This piece links two planetary stages in an oil-filled drum motor: five planets drive it, and it drives six more as their sun. Heights count from a plane 1.5 mm beyond the driven planets' ends, plus toward the driving stage.

- Driving planets: five on a 30 mm radius, hubs starting at 11.2; pin tails 6.05 mm across and 8 mm long.
- Driven planets: acetal, 13 teeth, module 1.5, 20°, profile shift +0.25, on a 34.85 mm radius, from -1.5 to -25.5. The sun needs 33 teeth with 0.6° of draft, thickest toward the datum.
- It turns at 56 rpm on a standing 17 mm stub, between steel shims 24 mm across, with faces at -0.2 and +10.
- A standing hub, 31 mm across, reaches up to -5.2 inside the sun.
- Room above the datum: 93 mm across.
- Full load: 12.3 Nm; 82 N on each pin, 83 N on each tooth mesh.
- Jam load, with the motor pulling about 2.5 times its full-load torque before it stalls: 31 Nm; 205 N on each pin, 207 N on each tooth mesh.
- 20,000 a year.

Pins, sun and bearing must share one axis, so I mould them as one piece. Glass-filled nylon is stiff enough to hold the pins and runs well against acetal. In a jam the sun's teeth see 207 N / (24 x 1.5 mm²) x a form factor of about 3, or 17 MPa. The nylon still bears about 70 MPa at 100 °C.

The sun is hollow, with about 3 mm under its roots. This clears the standing hub and keeps the wall even, so the teeth don't sink.

A plate 76 mm across and 3 mm thick carries five bosses of 12 mm. Their blind holes are 8 mm deep, so each pin bottoms at the right height. A slim rib from boss to boss stiffens them against the pins' tilt.

The running hub goes up from the plate between the bosses and ends at 10, on its shim. Its bore is 17.4 mm at the narrow end and opens slightly with draft. The play lets the sun settle among its six planets.

The model, in build123d:

```python
"""Second carrier."""

from math import acos, cos, degrees, pi, radians, sin, tan
from build123d import *

JOURNAL = 17
SHIM_T = 1
MODULE, PRESSURE, BACKLASH, TOOTH_DRAFT = 1.5, 20, 0.2, 0.6
SUN_Z = 20
PLANET_Z = 20
SECOND_PLANETS = 5
LAST_SUN_Z = 33
LAST_W = 24
PIN_D = 6
PIN_TAIL = 8
RUN = 0.2
GAP = 1.5
WALL = 3
CARRIER_D = 76
CARRIER_H = 11
ORBIT = MODULE * (SUN_Z + PLANET_Z) / 2
DRAFT = tan(radians(1))
UP = (Align.CENTER, Align.CENTER, Align.MIN)


def polar(radius, angle):
    return radius * cos(radians(angle)), radius * sin(radians(angle))


def revolved(*corners):
    """A solid about z, from its section's corners: (r, z), or (r, z, fillet radius)."""
    with BuildPart() as solid:
        with BuildSketch(Plane.XZ) as section:
            Polygon(*[c[:2] for c in corners], align=None)
            for r, z, size in [c for c in corners if len(c) == 3]:
                fillet(section.vertices().sort_by_distance((r, z, 0))[0], size)
        revolve(axis=Axis.Z)
    return solid.part


def gear(teeth, shift=0, ring=False, grow=0):
    """Involute teeth with round roots, the first on +x, grown all round by grow. With ring, the room inside a ring gear."""
    angle, pitch_r = radians(PRESSURE), MODULE * teeth / 2
    base = pitch_r * cos(angle)
    thick = MODULE * (pi / 2 + 2 * shift * tan(angle)) + (BACKLASH if ring else -BACKLASH) / 2 + 2 * grow / cos(angle)
    if ring:
        root = low = pitch_r - 0.8 * MODULE + grow
        high, tip = pitch_r + 1.1 * MODULE + grow, pitch_r + 1.25 * MODULE + grow
    else:
        root, tip = pitch_r + (shift - 1.25) * MODULE + grow, pitch_r + (shift + 1) * MODULE + grow
        low, high = max(base, root + 0.3 * MODULE), tip

    def flank(r, middle, side):
        roll = acos(base / r)
        return polar(r, middle + side * degrees(thick / 2 / pitch_r + tan(angle) - angle - tan(roll) + roll))

    step, mid = 360 / teeth, (2 * low + high) / 3
    with BuildSketch() as outline:
        with BuildLine():
            for a in [k * step for k in range(teeth)]:
                ThreePointArc(*[flank(r, a, -1) for r in (low, mid, high)])
                ThreePointArc(flank(high, a, -1), polar(tip, a), flank(high, a, 1))
                ThreePointArc(*[flank(r, a, 1) for r in (high, mid, low)])
                ThreePointArc(flank(low, a, 1), polar(root, a + step / 2), flank(low, a + step, -1))
        make_face()
    return outline.sketch


def drafted_gear(wide_end, narrow_end, *size, **kind):
    """The long teeth of the second and last stage: sun, planets and ring have matching draft, so they bear along the whole face."""
    grow = abs(wide_end - narrow_end) / 2 * tan(radians(TOOTH_DRAFT))
    with BuildPart() as teeth:
        for z, side in ((wide_end, 1), (narrow_end, -1)):
            with BuildSketch(Plane.XY.offset(z)):
                add(gear(*size, **kind, grow=side * grow))
        loft(ruled=True)
    return teeth.part


def carrier(count, sun):
    """A plate with the next stage's sun behind, and bosses in front in whose blind holes the pins bottom."""
    with BuildPart() as piece:
        Cone(CARRIER_D / 2, CARRIER_D / 2 - 0.1, WALL, align=UP)
        with Locations((0, 0, WALL)):
            with PolarLocations(ORBIT, count):
                Cone(PIN_D / 2 + WALL, PIN_D / 2 + WALL - 0.1, CARRIER_H - WALL, align=UP)
        add(revolved((ORBIT - 1.3, WALL), (ORBIT + 1.3, WALL), (ORBIT + 1.15, CARRIER_H - 1), (ORBIT - 1.15, CARRIER_H - 1)))  # rib from boss to boss
        add(sun)
        with BuildSketch(Plane.XY.offset(CARRIER_H)):
            with PolarLocations(ORBIT, count):
                Circle(PIN_D / 2)
        extrude(amount=-PIN_TAIL, mode=Mode.SUBTRACT)
    return piece.part


def carrier_bore(low, high):
    """It runs on the gear shaft's stub, between shims."""
    r = JOURNAL / 2 + RUN
    return revolved((0, low), (r + (high - low) * DRAFT * 0.6, low), (r, high), (0, high))


end, hollow, hub, top = -GAP - LAST_W, MODULE * (LAST_SUN_Z / 2 - 1.25) - WALL, JOURNAL / 2 + RUN + WALL, CARRIER_H - SHIM_T
with BuildPart() as piece:
    add(carrier(SECOND_PLANETS, drafted_gear(0, end, LAST_SUN_Z).rotate(Axis.Z, 180 / LAST_SUN_Z)))
    with Locations((0, 0, WALL)):
        Cone(hub + 0.15, hub, top - WALL, align=UP)
    add([carrier_bore(0, top), revolved((0, 0), (hollow + end * DRAFT, 0, 0.8), (hollow, end), (0, end))], mode=Mode.SUBTRACT)

result = piece.part
```
